This pinion takes the drive from a servo motor to the gear that tilts a robot's wrist. All distances run from the collar on the motor's shaft.

1. The shaft is 22 mm in diameter and 30 mm long from the collar. It has a 6 × 6 mm key that stands 2.5 mm out, and an M8 thread in its end.
2. The mating gear has 68 teeth of module 2.5, 20° pressure angle. Its axis is 135 mm away and its teeth lie from 59 to 77 mm.
3. Another gear overlaps the pinion's path from 81 mm onward; nothing may reach it.
4. Pinion and motor go in together through a 110 mm bore.
5. Peak torque is 17 N m, speed up to 3,150 rpm, in semi-fluid grease.
6. We need 100 a year.

The centre distance settles the teeth: 2 × 135 / 2.5 − 68 = 40. Their tip diameter is 105 mm, which passes the 110 mm bore.

The toothed rim is 20 mm wide, from 58 to 78 mm, so it covers the mate by 1 mm at each side and stays 3 mm short of the next gear. A 44 mm hub carries it out from the collar. The bore is 22 mm for the first 31 mm, 1 mm more than the shaft, then opens to 30 mm. A washer can lie on that step, and an M8 screw pulls the pinion against the collar. The keyway is broached.

At 3,150 rpm the pitch line runs at π × 0.1 × 52.5 = 16.5 m/s. I therefore take 16MnCr5, hobbed, case hardened, then ground on flanks and bore. The tooth force is only 17 / 0.05 = 340 N.

CAD program (FreeCAD, mm):

```python
"""Pinion 5."""

import math

import FreeCAD as App
import Part
from FreeCAD import Vector

EDGE_BREAK = 0.5             # on turned edges


def polar(radius, degrees):
    return radius * math.cos(math.radians(degrees)), radius * math.sin(math.radians(degrees))


def revolved(points):
    """A solid of revolution about z from points (r, z)."""
    outline = [Vector(r, 0, z) for r, z in points]
    half = Part.Face(Part.makePolygon(outline + outline[:1]))
    return half.revolve(Vector(0, 0, 0), Vector(0, 0, 1), 360)


SMALL_MOTOR_SHAFT_D, SMALL_MOTOR_SHAFT, SMALL_MOTOR_KEY = 22, 36, (6, 6, 3.5)
MOTOR_COLLAR = 6
WRIST_PINION_TEETH = 40
BACKLASH, PRESSURE_ANGLE = 0.06, 20     # backlash of one gear, in modules
MODULE = 2.5
HUB_D, RELIEF_D = 44, 30
Z0, Z1 = 58, 78


def flank(module, teeth, radii):
    """Half the tooth's angle, in degrees, at each of these radii."""
    pitch = module * teeth / 2
    roll = lambda r: math.acos(min(pitch * math.cos(math.radians(PRESSURE_ANGLE)) / r, 1))
    involute = lambda r: math.tan(roll(r)) - roll(r)
    return [math.degrees(module * (math.pi / 2 - BACKLASH) / 2 / pitch + involute(pitch) - involute(r)) for r in radii]


def spline(points):
    curve = Part.BSplineCurve()
    curve.interpolate(points)
    return curve.toShape()


def toothed(m, teeth, z):
    """The face of a spur gear, with a tooth on +x."""
    step = 360 / teeth
    radii = [m * (teeth / 2 + k) for k in (-1, -0.5, 0, 0.5, 1)]
    halves, root = flank(m, teeth, radii), m * (teeth / 2 - 1.25)
    point = lambda r, a: Vector(*polar(r, a), z)
    edges = []
    for at in (k * step for k in range(teeth)):
        rising, falling = ([point(r, at + side * a) for r, a in zip(radii, halves)] for side in (-1, 1))
        floor = [point(root + rise * m, at + step / 2 + side * (step / 2 - halves[0]) * out)
                 for side, out, rise in ((-1, 0.68, 0.06), (0, 0, 0), (1, 0.68, 0.06))]
        edges += [spline(rising),
                  Part.Arc(rising[-1], point(radii[-1], at), falling[-1]).toShape(),
                  spline(falling[::-1]),
                  spline([falling[0], *floor, point(radii[0], at + step - halves[0])])]
    return Part.Face(Part.Wire(edges))


def keyway_top(bore, key):
    return bore / 2 + key[1] - key[2] + 0.2


def keyway(bore, key, z0, z1):
    """A hub's keyway on the +x side."""
    return Part.makeBox(keyway_top(bore, key), key[0], z1 - z0, Vector(0, -key[0] / 2, z0))


def spur_gear():
    """Case hardened to 60 HRC, with bore and flanks ground after that, to ISO 1328 grade 6, for up to 17 m/s.
    At peak torque, with a dynamic factor of 2.1 and a face factor of 1.3, the flanks bear 370 MPa, and pit at 1500."""
    hub_r, bore_r, relief_r = HUB_D / 2, SMALL_MOTOR_SHAFT_D / 2, RELIEF_D / 2
    bore_end = SMALL_MOTOR_SHAFT - MOTOR_COLLAR + 1
    hub = revolved([(0, 0), (hub_r - EDGE_BREAK, 0), (hub_r, EDGE_BREAK), (hub_r, Z0), (0, Z0)])
    wheel = toothed(MODULE, WRIST_PINION_TEETH, Z0).extrude(Vector(0, 0, Z1 - Z0))
    wheel = wheel.fuse(hub).removeSplitter()
    bore = revolved([(0, 0), (bore_r + EDGE_BREAK, 0), (bore_r, EDGE_BREAK),
                     (bore_r, bore_end - EDGE_BREAK), (bore_r + EDGE_BREAK, bore_end),
                     (relief_r, bore_end), (relief_r, Z1 - EDGE_BREAK),
                     (relief_r + EDGE_BREAK, Z1), (0, Z1)])
    return wheel.cut(bore).cut(keyway(SMALL_MOTOR_SHAFT_D, SMALL_MOTOR_KEY, 0, Z1))


result = spur_gear()
Part.show(result)
```
